The outer part of a prosthetic index finger, from the middle joint to the tip, is one rigid body under a soft skin 1.2 mm thick. Its datum is the joint's 3 mm hardened pin, held in the inner finger piece, which ends in a hub of 5.8 mm radius and has a slot 6.4 mm wide for it; outside 3.9 mm radius it leaves 8.4 mm for the link's pin. A flat link 1.5 mm thick, with an eye of 2.9 mm radius, bends the joint from 28° to 118°; it is pinned 6.5 mm from the datum, 25° from the finger's line toward the palm, and pulls with up to 214 N. A ledge in the slot, outside 3.6 mm radius and from 195° to 220° round the pin, counted from the inner piece's forward line toward the palm, must stop the joint from straightening past 28°. With its skin the finger ends 42 mm from the datum and is about 15 mm wide. The pad takes 32 N, and 300 are made a year.

At 300 a year, a curved body with a slot, a boss and a stop notch is cheapest printed in PA12 powder, since no mould has to be paid for. Only the pin holes are reamed.

A tongue 6 mm wide runs in the 6.4 mm slot and turns on the joint's pin with 0.05 mm of play. The link's pin sits in a boss 8 mm wide. The link's slot takes 1.8 mm of that, so 214 N bears on 6.2 × 3 mm of nylon: 11.5 MPa, about a quarter of the nylon's yield. A boss only as wide as the tongue would raise this to 17 MPa.

A notch in the tongue gives the ledge room to travel and ends where the joint reaches 28°. The body follows the finger's outside 1.05 mm below the surface, so the 1.2 mm skin is stretched by 0.15 mm a side. A waist before the fingertip gives the skin something to grip.

The part in build123d (millimetres):

```python
"""Index piece."""

from bisect import bisect
from itertools import accumulate
from math import acos, atan2, copysign, cos, degrees, hypot, pi, radians, sin, sqrt
from build123d import *

LEAD_IN = 0.3
PROXIMAL_L, OUTER_L = 37, (42, 52, 47, 36)
LEAN, BEND = 20, 70  # knuckle and middle joint in the pinch
KNUCKLE_RANGE = (-40, 50)
SKIN = 1.2
FULLNESS = 2.7
STRETCH = 0.15
OUTER_ROWS = [(0.3, -7.1, 6.3, 7.4), (0.46, -6.4, 5.4, 7.1), (0.59, -5.6, 4.5, 6.6), (0.74, -6.5, 4.8, 6.8), (0.88, -7.4, 2.3, 6.2)]  # share of the length, back, front, half width
TIP_RISE = 4.4
CORE_HALF = 7
KNEE_R = 5.8
CROOK_R = 3.9
PIN_D = 3
PIN_PLAY = 0.05
TIGHT = 0.05
KNEE_TONGUE = 6
LEDGE = (195, 220)
LEDGE_R = 3.6
LINK_EYE_R = 2.9
LINK_SLOT = 1.8
FIXED_CRANK, FIXED_CRANK_AT, OUTER_CRANK, OUTER_CRANK_AT = 6.5, -45, 6.5, 25  # crossed four-bar; the link's arm about the middle pin stays over 4.2
CRANK_BOSS_R, CRANK_BOSS_W = 3.2, 8
BOTTOM = (Align.CENTER, Align.CENTER, Align.MIN)
SIDE = Plane.XZ  # the side view: x to the right, z up, its normal toward -y
UNDER_SKIN = SKIN - STRETCH


def polar(r, angle, centre=(0, 0)):
    return centre[0] + r * cos(radians(angle)), centre[1] + r * sin(radians(angle))


def leaning(r, angle, centre=(0, 0)):
    """A point of the side view, at an angle from upright toward the palm."""
    return polar(r, 90 - angle, centre)


def side(point, y=0):
    return Vector(point[0], y, point[1])


FIXED_PIN = leaning(FIXED_CRANK, FIXED_CRANK_AT)
MIDDLE_PIN = leaning(PROXIMAL_L, LEAN)
OUTER_PIN = leaning(OUTER_CRANK, LEAN + BEND + OUTER_CRANK_AT, MIDDLE_PIN)
LINK_L = hypot(OUTER_PIN[0] - FIXED_PIN[0], OUTER_PIN[1] - FIXED_PIN[1])


def middle_turn(knuckle):
    """How far the link has turned the middle joint from the pinch, at this turn of the knuckle."""
    x, z = leaning(FIXED_CRANK, FIXED_CRANK_AT - LEAN - knuckle, (0, -PROXIMAL_L))
    corner = acos((OUTER_CRANK**2 + x * x + z * z - LINK_L**2) / (2 * OUTER_CRANK * hypot(x, z)))
    return degrees(atan2(x, z)) % 360 - degrees(corner) - BEND - OUTER_CRANK_AT


def outline(corners, plane=Plane.XY):
    """A polygon of (x, y) or (x, y, corner radius)."""
    with BuildSketch() as sketch:
        Polygon(*[c[:2] for c in corners], align=None)
        for corner in corners:
            if len(corner) > 2:
                fillet(sketch.vertices().sort_by_distance((*corner[:2], 0))[0], corner[2])
    return plane * sketch.face()


def belt(wheels, plane=Plane.XY):
    """What a belt encloses that runs anticlockwise round (x, y, radius); a negative radius is a hollow, 0 a corner."""
    runs = []
    for (x0, y0, r0), (x1, y1, r1) in zip(wheels, wheels[1:] + wheels[:1]):
        out = degrees(atan2(y1 - y0, x1 - x0) - acos((r0 - r1) / hypot(x1 - x0, y1 - y0)))
        runs.append((polar(r0, out, (x0, y0)), polar(r1, out, (x1, y1))))
    edges = []
    for (a, b), (c, _) in zip(runs, runs[1:] + runs[:1]):
        edges.append(Edge.make_line(a, b))
        if hypot(b[0] - c[0], b[1] - c[1]) > 1e-6:
            edges.append(Edge.make_tangent_arc(b, Vector(b) - Vector(a), c))
    return plane * Face(Wire(edges))


def even(rows, count, sizes):
    """Rows at even steps of their first sizes, on curves that pass through the given ones and never overshoot them."""
    steps = [sqrt(sum((u - v) ** 2 for u, v in zip(a[:sizes], b[:sizes]))) for a, b in zip(rows, rows[1:])]
    rates = [[(v - u) / h for u, v in zip(a, b)] for a, b, h in zip(rows, rows[1:], steps)]
    slopes = [rates[0], *([2 * p * q / (p + q) if p * q > 0 else 0 for p, q in zip(a, b)] for a, b in zip(rates, rates[1:])), rates[-1]]
    marks, out = [0, *accumulate(steps)], []
    for i in range(count):
        run = i * marks[-1] / (count - 1)
        k = min(bisect(marks, run), len(steps)) - 1
        t, h = (run - marks[k]) / steps[k], steps[k]
        out.append([(1 + 2 * t) * (1 - t) ** 2 * a + t * (1 - t) ** 2 * h * p + t * t * (3 - 2 * t) * b + t * t * (t - 1) * h * q
                    for a, b, p, q in zip(rows[k], rows[k + 1], slopes[k], slopes[k + 1])])
    return out


def spaced(points, count):
    """count + 1 points at even distances along a fine polyline."""
    run = [0, *accumulate((b - a).length for a, b in zip(points, points[1:]))]
    spots = [(bisect(run, s := run[-1] * k / count) - 1, s) for k in range(1, count)]
    return [points[0], *(points[i] + (points[i + 1] - points[i]) * ((s - run[i]) / (run[i + 1] - run[i])) for i, s in spots), points[-1]]


def closed(halves):
    """A section from two (points, directions at their ends); a third edge keeps a loft from turning it over."""
    a, b = (Edge.make_spline(points, leads, parameters=list(range(len(points))), scale=False) for points, leads in halves)
    return Face(Wire([a, b.trim(0, 0.3), b.trim(0.3, 1)]))


def oval(centre, across, halves, count=12, drawn=Vector):
    """A section of two halves (reach, fullness): fullness 2 is an ellipse, 6 nearly square. drawn moves each of its points."""
    turns, sides = [k * pi / 120 for k in range(121)], []
    for way, (reach, n) in zip((1, -1), halves):
        points = spaced([centre + across * (way * copysign(abs(cos(t)) ** (2 / n), cos(t))) + reach * round(sin(t), 9) ** (2 / n) for t in turns], count)
        lead, first, last = reach.normalized() * (points[1] - points[0]).length, points[0], points[-1]
        sides.append(([drawn(point) for point in points], [drawn(first + lead) - drawn(first), drawn(last) - drawn(last + lead)]))
    return closed(sides)


def limb_section(x0, z0, x1, z1, half, inset=0):
    middle = Vector(x1 - x0, 0, z1 - z0) / 2
    reach = middle - middle.normalized() * inset
    return oval(Vector(x0, 0, z0) + middle, Vector(0, half - inset, 0), [(-reach, FULLNESS), (reach, FULLNESS)], 8)


def limb(rows, tip=None, wall=0, count=36):
    """Sections of a finger or thumb through rows (x, z of one side; x, z of the other; half width), domed at the tip."""
    inner = []
    for x0, z0, x1, z1, half in rows:
        a, b = Vector(x0, 0, z0), Vector(x1, 0, z1)
        inner.append((a + (b - a).normalized() * wall, b - (b - a).normalized() * wall, half - wall))
    if tip:
        a, b, half = inner[-1]
        middle = (a + b) / 2
        nose = side(tip) - middle
        for share in (0.85, 0.6, 0.35, 0.12):
            centre = middle + (nose - nose.normalized() * wall) * sqrt(1 - share**2)
            inner.append((centre + (a - middle) * share, centre + (b - middle) * share, half * share))
    return [limb_section(*row) for row in even([(a.X, a.Z, b.X, b.Z, half) for a, b, half in inner], count, 5)]


def seat(d, depth, lead=LEAD_IN):
    """A bore downward from z = 0, with its lead-in."""
    with BuildPart() as room:
        revolve(outline([(0, 0), (d / 2 + lead, 0), (d / 2, -lead), (d / 2, -depth), (0, -depth)], SIDE), Axis.Z)
    return room.part


def along_y(point, y=0):
    """A place in the side view whose z points toward +y."""
    return Pos(side(point, y)) * Rot(-90, 0, 0)


def barrel(r, half, edge):
    """A joint's hub about z, with rounded shoulders."""
    with BuildPart() as hub:
        revolve(outline([(0, -half), (r, -half, edge), (r, half, edge), (0, half)], SIDE), Axis.Z)
    return hub.part


def fan(centre, a0, a1, r=12):
    """A sector of the side view between two leanings."""
    return outline([centre, *[leaning(r, a0 + (a1 - a0) * k / 3, centre) for k in range(4)]])


length = OUTER_L[0]

rows = [(back, share * length, front, share * length, half) for share, back, front, half in OUTER_ROWS]
crank, half = leaning(OUTER_CRANK, OUTER_CRANK_AT), CRANK_BOSS_W / 2
with BuildPart() as piece:
    loft(limb([(-6.7, 4, 6.7, 4, 7.4)] + rows, (-TIP_RISE, length), UNDER_SKIN, 20))
    extrude(outline([(0, 0), (12, 0), leaning(16, 33)], SIDE), 9, both=True, mode=Mode.SUBTRACT)
    with Locations(along_y((0, 0))):
        Cylinder(KNEE_R + 0.5, 18, mode=Mode.SUBTRACT)
    with Locations(along_y(crank)):  # the boss round the crank pin, which clears the cheeks
        add(barrel(CRANK_BOSS_R, half, 0.8))
    with Locations(along_y((0, 0))):
        Cylinder(CROOK_R + 0.3, 18, mode=Mode.SUBTRACT)
    extrude(belt([(0, 0, KNEE_R - 0.4), (*crank, CRANK_BOSS_R - 0.1), (-4.6, 8.5, 0)], SIDE), KNEE_TONGUE / 2, both=True)
    straight, fist = (BEND + middle_turn(end) for end in KNUCKLE_RANGE)
    with BuildSketch(SIDE):  # the notch in which the ledge travels
        add(fan((0, 0), LEDGE[0] - fist - 6, LEDGE[1] - straight))
        Circle(KNEE_R + 1.7, mode=Mode.INTERSECT)
        Circle(LEDGE_R - 0.35, mode=Mode.SUBTRACT)
    extrude(amount=KNEE_TONGUE, both=True, mode=Mode.SUBTRACT)
    extrude(belt([(4.9, -8, 0), (12, -8, 0), (12, 11, 0), (*crank, LINK_EYE_R + 0.3), (2.1, 2, 0)], SIDE), LINK_SLOT / 2, both=True, mode=Mode.SUBTRACT)
    with Locations(along_y((0, 0), KNEE_TONGUE / 2)):
        add(seat(PIN_D + PIN_PLAY, KNEE_TONGUE), mode=Mode.SUBTRACT)
    with Locations(along_y(crank, half)):
        add(seat(PIN_D - TIGHT, 2 * CORE_HALF), mode=Mode.SUBTRACT)
        Cylinder(PIN_D / 2 + LEAD_IN, CORE_HALF, align=BOTTOM, mode=Mode.SUBTRACT)

result = piece.part
```
